Needed: the closure for the front end of a water jacket made of two concentric tubes, used inside an ultra-high vacuum chamber.

- Outer tube: 60.3 mm outside, 58.5 mm inside. It ends 2.5 mm short of the jacket's front face.
- Inner tube: 50.8 mm outside. It runs right to the front face.
- Water at 4 bar fills the space between the tubes, with vacuum in front.
- The jacket is pushed front first through a gasket and a port of 63 mm bore, and must not catch.
- A return tube for the water ends 7.5 mm behind the front face and must stay open.
- Bake at 250 °C, drained.
- 60 a year.

Two welds have to seal 5 bar, so the ring must hold both tubes concentric while they are joined. It is turned from thick 316L tube, which wastes less than bar. Register and bore are cut in one chucking.

A 2.5 mm rim matches the outer tube's 60.3 mm and fills the length that it leaves. Behind it, a 58.2 mm spigot enters the tube by another 2.5 mm. The 51.1 mm bore slides over the inner tube, whose end then lies flush with the front face and can be welded from outside.

The ring is 5 mm long in all, so the water return keeps a 2.5 mm opening. A 1 mm chamfer on the front edge helps the jacket past the gasket.

The part in CadQuery (millimetres):

```python
"""Front ring."""

import cadquery as cq

JACKET_D = 60.325
JACKET_CHAMFER = 1
LINER_D, JACKET_WALL, TUBE_PLAY = 50.8, 0.9, 0.3
JACKET_BORE = JACKET_D - 2 * JACKET_WALL
RIM = 2.5
SPIGOT = 2.5

result = (
    cq.Workplane("XY")
    .circle(JACKET_D / 2)
    .extrude(-RIM)
    .faces(">Z")
    .edges()
    .chamfer(JACKET_CHAMFER)
    .faces("<Z")
    .workplane()
    .circle((JACKET_BORE - TUBE_PLAY) / 2)
    .extrude(SPIGOT)
    .faces("<Z")
    .workplane()
    .hole(LINER_D + TUBE_PLAY)
)
```
